Behind the wearer's right shoulder, a leaf spring ends in a hinge block. Design the rear cover that keeps clothing and fingers off this joint.

Datum: the middle of the leaf's thickness, where its clamped end begins; x toward the spine, y up, z forward. The leaf is 40 x 2 mm and enters from below. A clamp plate, 16 mm wide, covers it from y = -3 to 30, with its back at z = -3. Two screw heads, 7.6 mm across, stand on it at y = 7 and 23, up to z = -5.2.

The front cover meets yours at z = 1. Its edge is a 50 mm wide outline from y = -6 to 63, with upper corners of 18 mm radius outside and 13 inside. Its 2.9 mm thread-forming screw arrives at x = 14, y = 38 and ends at z = -5, the last 2.3 mm being its point. A link swings out of the outer side between y = 10 and 41, and needs room back to z = -5. The hinge block's upper lug reaches back to z = -4.2, within x = -22.5 to 8.2 and y = 33 to 50.

Knocks only; -20 to +40 °C; 1,000 a year.

A shallow tray does this job, helped at the link's opening by a pad on the link: 2 mm walls in PA6-GF30 V0, injection moulded, with 1° draft so that it leaves a two-plate mould straight. Its rim repeats the front cover's outline.

The screw heads set the depth. The floor's inner face is at z = -5.8, which clears them by 0.6 mm and keeps the cover thin against a seat or wall. The lower edge has a slot for the leaf, 40.8 mm wide, and the outer wall is cut away from y = 16 to 41 for the link, with a sloping back edge.

The slope keeps fingers out. With a square opening from y = 10 to 41, up to 15 mm would open between the link and this cover's edge as the link swings forward; as it swings back, the gap would close to 0.5 mm at its upper end and could nip a finger. But the hinge pin leans back by 18°, so the link needs the full depth only at the upper end. The edge leans with it, from z = -5.2 at y = 35 to the rim at y = 16, and clears the link by 0.5 mm.

The link's designer is asked to fill the rest with a pad, glued to the link's back behind the pin: a 2 mm slice off the side of a 20 mm round aluminium bar, 25 mm long. It covers the heads of the link's two screws, so it is glued on after they are tightened, and must be prised off to reach them. The link's back is 8 mm from the pin's middle, so the pad's round face turns about the pin at 8 + 2 = 10 mm, and clears this cover's floor by 0.9 mm. The sloping edge is 9 mm outward of the pin's middle and 10.2 mm behind it, which is 13.6 mm away, so at most 13.6 - 10 = 3.6 mm is open there. Below the slope, the rim runs on to the opening's lower corner at y = 10, where 5 mm is open. A 12 mm finger cannot enter either, and the link pushes it off the edge. A fabric cuff would go slack as the gap closes, and let a finger follow it in. Try the cover and pad first over the whole swing, with a 12 mm rod pressed against the gap in place of a finger: the rod must not be nipped.

In front of the link, up to 17 mm opens against the front cover as the link swings back, and closes as it swings forward. This cover cannot reach that gap, which can still nip a finger; the front cover's designer is asked to guard it before the hinge is used.

The front cover's screw enters a single boss by 6 mm. Its point takes 2.3 mm of that, so the full thread grips 3.7 mm. Even at only 20 MPa in shear, that holds 3.14 x 2.9 x 3.7 x 20 = 670 N, which is ample for knocks. One screw alone would let the cover turn, so two ribs stand astride the clamp plate with 0.15 mm of play on each side. No second screw is needed.

The back has a 2 mm bevel and a low raised panel. The bevel thins the edge between floor and wall to 1.4 mm; a 1 mm bevel would keep the full 2 mm there. The model below still has the 2 mm bevel.

CAD program (CadQuery, mm):

```python
"""Right top cover."""

from math import radians, sin, tan
import cadquery as cq

DRAFT = 1
SLIDE = 0.15  # play on each side of what slides in a moulding


def inset(corners, by):
    """The outline drawn in all round, with its corners tightened."""
    points = [cq.Vector(x, y) for x, y, r in corners]
    out = []
    for k, (point, corner) in enumerate(zip(points, corners)):
        a = (point - points[k - 1]).normalized()
        b = (points[(k + 1) % len(points)] - point).normalized()
        to = point + cq.Vector(0, 0, 1).cross(a + b) * (by / (1 + a.dot(b)))
        out.append((to.x, to.y, corner[2] - by))
    return out


def outline(corners, z):
    """The wire at height z round corners (x, y, radius), given anticlockwise."""
    points, turns = [cq.Vector(x, y, z) for x, y, r in corners], []
    for k, (point, corner) in enumerate(zip(points, corners)):
        a = (points[k - 1] - point).normalized()
        b = (points[(k + 1) % len(points)] - point).normalized()
        r, half = corner[2], a.getAngle(b) / 2
        turns.append((
            point + a * (r / tan(half)),
            point + (a + b).normalized() * (r / sin(half) - r),
            point + b * (r / tan(half)),
        ))
    edges = []
    for this, after in zip(turns, turns[1:] + turns[:1]):
        edges.append(cq.Edge.makeThreePointArc(*this))
        edges.append(cq.Edge.makeLine(this[-1], after[0]))
    return cq.Wire.assembleEdges(edges)


def drafted(corners, z0, z1, edge=0):
    """The outline at z0, drawn in by the draft down to z1, with a bevel of size edge at that end."""
    slope, high = tan(radians(DRAFT)), z0 - z1
    levels = [(z0, 0), (z1 + edge, (high - edge) * slope)]
    if edge:
        levels.append((z1, high * slope + edge))
    wires = [outline(inset(corners, by), z) for z, by in levels]
    return cq.Workplane(obj=cq.Solid.makeLoft(wires, True))


def peg(x, y, d, z0, z1, draft=DRAFT):
    """A round boss or core pin, d across at z0 and drawn in toward z1."""
    high = abs(z1 - z0)
    return cq.Workplane(obj=cq.Solid.makeCone(
        d / 2, d / 2 - high * tan(radians(draft)), high,
        cq.Vector(x, y, z0), cq.Vector(0, 0, z1 - z0),
    ))


LEAF_WIDE = 40
LEAF_THICK = 2
CLAMP_WIDE = 16
HEAD_OUTLINE, HEAD_WALL, HEAD_BACK = [(-25, -6, 3), (25, -6, 3), (25, 63, 18), (-25, 63, 13)], 2, -7.8
HEAD_JOIN = (-14, 38)
PILOT_D = 2.4
BOSS_D = 6.4
BLOCK_BACK = LEAF_THICK / 2
HEAD_WINDOW_Z = -5.2
HEAD_LEAN = 18  # of the hinge pin, and so of the link


def head_window():
    high = BLOCK_BACK - HEAD_WINDOW_Z
    # the window's back edge follows the link, to keep fingers out
    return (
        cq.Workplane("YZ", origin=(21, 0, 0))
        .polyline([
            (35.2, HEAD_WINDOW_Z),
            (41 - high * tan(radians(DRAFT)), HEAD_WINDOW_Z),
            (41, BLOCK_BACK),
            (35.2 - high / tan(radians(HEAD_LEAN)), BLOCK_BACK),
        ])
        .close()
        .extrude(6)
    )


def leaf_mouth():
    return cq.Workplane(origin=(0, -5, 0)).box(LEAF_WIDE + 0.8, 4, LEAF_THICK + 0.8)


def make_left_top_cover():
    floor = HEAD_BACK + HEAD_WALL
    cover = drafted(HEAD_OUTLINE, BLOCK_BACK, HEAD_BACK, 2)
    cover = cover.union(drafted(
        [(-22, -3.5, 1.5), (22, -3.5, 1.5), (22, 20, 3), (0, 32, 38), (-22, 20, 3)],
        HEAD_BACK + 0.2, HEAD_BACK - 0.9, 0.7,
    ))
    cover = (
        cover
        .cut(drafted(inset(HEAD_OUTLINE, HEAD_WALL), BLOCK_BACK, floor))
        .cut(head_window())
        .cut(leaf_mouth())
    )
    cover = cover.union(peg(*HEAD_JOIN, BOSS_D, floor - 0.3, BLOCK_BACK))

    # astride the clamp plate
    rib_x = CLAMP_WIDE / 2 + (SLIDE + 1.7) / 2
    ribs = (
        cq.Workplane(origin=(0, 0, floor - 0.3))
        .pushPoints([(rib_x, 6), (-rib_x, 6)])
        .rect(1.7 - SLIDE, 8)
        .extrude(-LEAF_THICK / 2 - 0.1 - (floor - 0.3), taper=0.5)
    )
    cover = cover.union(ribs)
    return cover.cut(peg(*HEAD_JOIN, PILOT_D, BLOCK_BACK, floor, 0.7))


result = make_left_top_cover().mirror("YZ")
```
